A toy car has an open cockpit when its canopy is raised, and a dummy steering wheel has to fill it out. It doesn't turn, but children will pull at it.

Datum is the wheel's centre. The column's axis runs forward and down at 15° to the level. The dashboard has a slot 3.7 mm wide, from 5.3 to 13 mm ahead of the datum. Inside, two cheeks 3.7 mm apart carry on to 19 mm ahead. A rib 13.2 mm ahead comes down to 1.6 mm below the datum's height, and the column should lie against it. Windscreen and dashboard leave room for a wheel up to 30 mm across. Yearly need: 60,000.

Wheel and column are one ABS moulding, so there is no joint between them for a child to pull apart. The ring is 25 mm across and 3 mm thick, which leaves room inside the 30 mm limit. Three spokes, 3 mm wide and 2 mm thick, carry it.

The column starts as a 7.5 mm boss and goes on as a 3.6 mm square spigot. Square sides lie between the cheeks and stop the wheel from turning. Their draft of 0.5° narrows the spigot to 3.36 mm at its tip, so the room for adhesive grows from 0.1 mm in all at the boss to 0.34 mm at the tip, and the adhesive must be one that fills such a gap. The spigot ends 19 mm from the wheel's centre along the axis, so it fills nearly the whole length of the cheeks, and its top lies under the rib. At 15° they are about 0.15 mm apart, so as drawn the column doesn't lie against the rib as it should: the spigot must be made 0.15 mm thicker on its upper side. The rib alone doesn't set the tilt, as the column can still nod about it: a jig must hold the wheel's centre in its place and the column at 15° until the adhesive has set.

A 4 mm hole, 5 mm deep, cores out the boss from the front, where solid plastic would sink. The mould parts through the middle of the ring.

The model, in CadQuery:

```python
"""Steering wheel. Its axis is z, the column points down."""

import cadquery as cq

DRAFT = 1
STEERING_WHEEL_D, STEERING_WHEEL_RING, COLUMN_D, COLUMN_L = 25, 3, 7.5, 8
SPIGOT = 3.6
SPIGOT_L = 11

rim_d = STEERING_WHEEL_D - STEERING_WHEEL_RING

# Rim and its three spokes
wheel = (
    cq.Workplane("XZ")
    .moveTo(rim_d / 2, 0)
    .circle(STEERING_WHEEL_RING / 2)
    .revolve(360, (0, 0), (0, 1))
)
spokes = cq.Workplane("XY").box(3, rim_d, 2).union(
    cq.Workplane("XY").center(-rim_d / 4, 0).box(rim_d / 2, 3, 2)
)

# Hub, column and square spigot
hub = cq.Workplane("XY").circle(COLUMN_D / 2).extrude(1.5, taper=10)
column = cq.Workplane("XY").circle(COLUMN_D / 2).extrude(-COLUMN_L + 2.5, taper=DRAFT)
spigot = (
    cq.Workplane("XY")
    .workplane(offset=-COLUMN_L + 3)
    .rect(SPIGOT, SPIGOT)
    .extrude(-SPIGOT_L - 3, taper=0.5)
)

# Tapered recess in the top of the hub
recess = cq.Workplane("XY").workplane(offset=1.5).circle(4 / 2).extrude(-5, taper=3)

result = wheel.union(spokes).union(hub).union(column).union(spigot).cut(recess)
```
